- Lies between the work and the bed of a desktop CNC router, so that the cutter can go right through the work without touching the bed.
- Datum: the midpoint between the two hold-down bolts, on the bed's upper face.
- Bolts: M4 x 25, at x ±26.5, y 0. They pass through the work, 12 mm thick, and a 0.8 mm washer, then into nuts whose thread starts 2.5 mm below the bed's face.
- Work: a blank 76 mm wide, reaching from y -43.5 to 62. A notch is cut into its front edge.
- Cutter tip: its lower switch trips 2.1 mm above the bed; the hard stop is at 1 mm.
- It is used up by cutting and must be cheap to replace.
- One with each machine, 20 a year, plus spares.

Thickness is the real choice. The tip may sink to 1 mm above the bed, so the board must be thicker than 2.1 mm for the cutter to clear the work before the switch trips. With 4 mm plywood the cutter runs 1.9 mm into the board at the switch and 3 mm at the hard stop, and the bed stays whole.

More thickness would cost thread. The M4 x 25 bolt has 25 - 0.8 - 12 - 4 = 8.2 mm left below the bed's face, of which 5.7 mm is in the nut.

The outline is the blank's own, 76 x 105.5 mm with 5 mm corners. It is left solid under the notch, so the wood there is backed while it is cut. Two 4.5 mm holes take the bolts that hold the work, so the board needs no fixing of its own. A router drills and cuts it out in one set-up, from offcuts if need be.

CAD program (CadQuery, mm):

```python
"""Spoil board. Lifts the work, so that the cutter goes through it and stays off the bed."""

import cadquery as cq

THIN_PLY = 4  # plywood thickness; the board is cut from the thin sheet
CLEAR_M4 = 4.5
WORK_REAR = 62
CARRIAGE_WIDTH = 76
Z_ROD_X = 26.5
FORK_FRONT = 43.5
SIDES = (-1, 1)

ROD_EYES = [(side * Z_ROD_X, 0) for side in SIDES]

board = (
    cq.Workplane("XY", origin=(0, -FORK_FRONT, 0))
    .box(CARRIAGE_WIDTH, FORK_FRONT + WORK_REAR, THIN_PLY, centered=(True, False, False))
    .edges("|Z")
    .fillet(5)
    .faces(">Z")
    .workplane(origin=(0, 0, 0))
    .pushPoints(ROD_EYES)
    .hole(CLEAR_M4)
)

result = board
```
